- Fixed to the foot side of an ankle hinge, it turns the rotor of an angle sensor carried by the shank. It also keeps the hinge bolt's head from turning.
- Datum: hinge axis at the foot plate's outer face; z outward, y up, mm.
- Foot plate: M3 screws come through at y -15 and -23.
- A link, 15 wide with a round end about the axis, swings 30 degrees each way below z 5.6. A 10 mm washer lies just over it, up to z 6.64.
- Bolt head: M5 hexagon, 8 across flats, z 6.64 to 10.14.
- Sensor: its carrier starts at z 12.5. The rotor's D-hole, 4 across with the flat 1.5 from centre, runs from z 13.1 to 15.1; behind it is a 4.8 mm hole to z 16.8.
- On one leg a further bracket stands on the outer face, over the same screws.
- The sensor turns with almost no torque. Four a year.

Something fixed to the foot must reach over a moving link to the hinge's centre. That makes a hooked block with pockets from both sides, which powder printing in PA12 gives in one piece.

The foot of the block stands on the plate from y -9 to -28, 1.5 mm clear of the link's end. Above z 7.04 it reaches over the hinge, 0.4 mm clear of the washer. There a hexagon pocket, 8.4 across flats, takes the bolt's head and stops it from turning.

The outer face is at z 12, half a millimetre under the sensor's carrier. Both M3 nuts are sunk 2.6 mm into it, so that the further bracket stands flat.

The stub is 4 mm long, so it passes right through the rotor and ends inside the hole behind. Printed nylon isn't accurate enough for a D-hole without play, which would show as a false angle, so the stub is milled to size. A small chamfer leads it in.

The model, in CadQuery:

```python
"""Sensor driver. Stands on the foot frame, holds the pivot's head and turns the potentiometer.

Z counts from the middle of the ankle axis: the foot plate's outer face, the brief's z 0, is at 59.5 here.
"""

from math import cos, pi
import cadquery as cq

PLATE = 3.04
M3_HOLE = 3.4
CUFF_HALF = 62
LINK_W = 15
BUSH_FLANGE = 2.4
END_PLAY = 0.1
SLEEVE_L = BUSH_FLANGE + PLATE + 2 * END_PLAY
FRAME_FACE = CUFF_HALF - BUSH_FLANGE - END_PLAY
PIVOT_HEAD = FRAME_FACE + SLEEVE_L + 1
BRACKET_SCREWS = [-15, -23]
DRIVER_W, DRIVER_END, DRIVER_FACE, STUB_D, STUB_FLAT = 14, -28, 71.5, 4, 1.5  # the stub suits the D-hole of an SV01 potentiometer
BOARD_Z = 74.7
STUB_END = BOARD_Z + 0.8


def flatted(plane, d, flat):
    """A round with a flat on its +Y side."""
    x = (d * d / 4 - flat * flat) ** 0.5
    return plane.moveTo(-x, flat).threePointArc((0, -d / 2), (x, flat)).close()


def level(z):
    return cq.Workplane("XY", origin=(0, 0, z))


def hex_pocket(plane, across):
    return plane.polygon(6, across / cos(pi / 6))


half = DRIVER_W / 2
screws = [(0, y) for y in BRACKET_SCREWS]

driver = (
    level(FRAME_FACE)
    .moveTo(half, 0)
    .threePointArc((0, half), (-half, 0))
    .lineTo(-half, DRIVER_END)
    .lineTo(half, DRIVER_END)
    .close()
    .extrude(DRIVER_FACE - FRAME_FACE)
    .edges("|Z and <Y")
    .fillet(1.5)
)
driver = driver.cut(
    level(FRAME_FACE).pushPoints(screws).circle(M3_HOLE / 2).extrude(DRIVER_FACE - FRAME_FACE)
)
# room for the link
driver = driver.cut(
    level(FRAME_FACE).box(
        DRIVER_W, LINK_W + 3, PIVOT_HEAD + 0.4 - FRAME_FACE, centered=(True, True, False)
    )
)
driver = driver.cut(hex_pocket(level(PIVOT_HEAD), 8.4).extrude(3.8))
driver = driver.cut(hex_pocket(level(DRIVER_FACE).pushPoints(screws), 5.8).extrude(-2.6))
driver = driver.union(
    flatted(level(DRIVER_FACE), STUB_D, STUB_FLAT).extrude(STUB_END - DRIVER_FACE)
)
driver = driver.faces(">Z").edges().chamfer(0.3)

result = driver
```
